One bay in the left wall of our generator container has neither door nor louvre, and you design the panel that closes it. Depths are from the wall's outer face, heights from the ground.

The bay is 850 mm wide between two pillars. Below, the panel stands on a rail whose top is at 172 mm and which is 40 mm deep; its top is flat for the outer 29 mm, and rounds off behind with a radius of 11 mm; above, it meets a rail at 2,760 mm, 60 mm deep. In the lower left corner, seen from outside, against the pillar, a recess for service valves takes up 380 mm of the width and reaches up to 345 mm. Sound insulation 80 mm thick lies behind the panel and ends 120 mm deep.

A gust of 40 m/s presses on the wall with about 1 kPa. The panel is exposed to rain, and nothing may stand out of the side. Quantity: 120 a year.

A flat sheet 2.6 m high would have little stiffness against wind, so the panel is corrugated. It is 2 mm S235 with upright waves 36 mm deep at a pitch of 278 mm. The blank is cut by laser and pressed in one stroke, which replaces ten separate folds.

The waves lie between 2 and 40 mm from the outer face. They stay inside the wall's outline, keep within the depth of the 40 mm rail and leave the insulation its 80 mm.

Beside the notch one trough comes down to the rail, 38 mm deep, where the rail's top has already rounded off. The sheet alone would hang 5 mm clear of it and let rain in, so a filler plate closes the trough's foot. It is 3 mm S235, 20 mm deep, 70 mm wide at the back and 146 mm at the front. Its front 11 mm lie on the flat of the rail. The front edge is welded to the rail, and the other edges to the sheet.

At 1 kPa one pitch carries 0.278 N/mm over 2,588 mm, a moment of 0.278 x 2,588² / 8 = 233,000 N mm. The wave's section modulus is about 6,590 mm3, so the stress is 35 MPa. The same width of flat sheet would have 185 mm3.

A notch of 380 x 173 mm in one lower corner clears the valve recess. It is trimmed together with the rim, after pressing.

The part in build123d (millimetres):

```python
"""Pocket panel."""

import math
from build123d import *

def span(bay):
    return bay[1] - bay[0]


WALL = 60  # depth of pillars and top rails
FLOOR = 172
EAVES = 2760
POST_Y = 310
WALL_T, WAVE_PITCH, WAVE_DEEP, WAVE_TROUGH, WAVE_SLOPE, WAVE_SET = 2, 278, 36, 70, 68, 2
DOOR_BAY = 1075
CONTROL_BAY, RIGHT_DOOR_BAY, LEFT_DOOR_BAY = ((y, y + DOOR_BAY) for y in (POST_Y, 2900, 2810))
BROAD_PILLAR, SLIM_PILLAR = 140, 60
LEFT_LOUVRE_BAY = (POST_Y, 1760)
POCKET_PANEL_BAY = (LEFT_LOUVRE_BAY[1] + BROAD_PILLAR, LEFT_DOOR_BAY[0] - SLIM_PILLAR)
POCKET_BAY = (2370, POCKET_PANEL_BAY[1])
POCKET_TOP = 345
FILLER_T, FILLER_DEEP = 3, 20  # plate that closes the foot of the trough beside the notch
BEND = 1.25  # inside radius of a fold, in sheet thicknesses
CUT = Mode.SUBTRACT


def outline(*points):
    """A face through corners (u, v) or (u, v, radius)."""
    corners = [Vector(p[0], p[1]) for p in points]
    ends, edges = [], []
    for k, (point, here) in enumerate(zip(points, corners)):
        radius = point[2] if len(point) > 2 else 0
        if not radius:
            ends.append((here, here, None))
            continue
        back, on = (corners[k - 1] - here).normalized(), (corners[(k + 1) % len(corners)] - here).normalized()
        half = math.acos(back.dot(on)) / 2
        start, end = (here + way * (radius / math.tan(half)) for way in (back, on))
        crown = here + (back + on).normalized() * (radius / math.sin(half) - radius)
        ends.append((start, end, Edge.make_three_point_arc(start, crown, end)))
    for (_, end, arc), (start, _, _) in zip(ends, ends[1:] + ends[:1]):
        edges += [arc] if arc else []
        edges += [Edge.make_line(end, start)] if (start - end).length > 1e-6 else []
    return Face(Wire(edges))


def rect(u0, u1, v0, v1, radius=0):
    return outline((u0, v0, radius), (u1, v0, radius), (u1, v1, radius), (u0, v1, radius))


def folded(points, t):
    """The section of a sheet that lies to the left of the line through points; a third number is a bend's inside radius."""
    line = [Vector(p[0], p[1]) for p in points]
    ways = [(b - a).normalized() for a, b in zip(line, line[1:])]
    near, far = [], []
    for point, here, a, b in zip(points, line, ways[:1] + ways, ways + ways[-1:]):
        across = here + Vector(-a.Y - b.Y, a.X + b.X) * (t / (1 + a.dot(b)))
        turn, inside = a.cross(b).Z, point[2] if len(point) > 2 else BEND * t
        bent = abs(turn) > 1e-6
        near.append((here.X, here.Y, bent * (inside + t * (turn > 0))))
        far.append((across.X, across.Y, bent * (inside + t * (turn < 0))))
    return outline(*near, *far[::-1])


VIEWS = {"X": (Plane.YZ, Vector(1, 0, 0)), "Y": (Plane.XZ, Vector(0, 1, 0)), "Z": (Plane.XY, Vector(0, 0, 1))}


def pads(axis, starts, length, sketch, mode=Mode.ADD):
    """Extrudes one sketch or several along an axis, from each of the starts. A sketch is in (y, z) for X, (x, z) for Y and (x, y) for Z."""
    plane, way = VIEWS[axis]
    faces = [Pos(way * start) * (plane * face) for start in starts for face in (sketch if isinstance(sketch, list) else [sketch])]
    extrude(faces, amount=abs(length), dir=way * math.copysign(1, length), mode=mode)


def pad(axis, start, end, sketch, mode=Mode.ADD):
    pads(axis, [start], end - start, sketch, mode)


def waves(wide):
    """The section of a wall sheet, which begins with a trough at its left edge."""
    trough, crest = WAVE_SET + WAVE_DEEP, WAVE_SET
    wave = [(0, trough), (WAVE_TROUGH, trough), (WAVE_TROUGH + WAVE_SLOPE, crest), (WAVE_PITCH - WAVE_SLOPE, crest)]
    knots = [(start + u, v) for start in range(0, wide, WAVE_PITCH) for u, v in wave if start + u < wide - 18]
    knots = knots[:-1] if knots[-1][1] == knots[-2][1] else knots
    return folded([(u - wide / 2, v) for u, v in [*knots, (wide, knots[-1][1])]], WALL_T)


def corrugated(wide, z0, z1):
    pad("Z", z0, z1, waves(wide))


edge = -span(POCKET_PANEL_BAY) / 2
trough = edge + 2 * WAVE_PITCH  # left end of the trough beside the notch
front, back = WAVE_SET + WAVE_DEEP - FILLER_DEEP, WAVE_SET + WAVE_DEEP + WALL_T / 2  # the filler is drawn into half the sheet, for its weld
flare = (back - front) * WAVE_SLOPE / WAVE_DEEP
with BuildPart() as panel:
    corrugated(span(POCKET_PANEL_BAY), FLOOR, EAVES)
    pad("Y", 0, WALL, rect(edge, edge + span(POCKET_BAY), FLOOR, POCKET_TOP), CUT)
    pad("Z", FLOOR, FLOOR + FILLER_T, outline((trough - flare, front), (trough + WAVE_TROUGH + flare, front), (trough + WAVE_TROUGH, back), (trough, back)))

result = panel.part
```
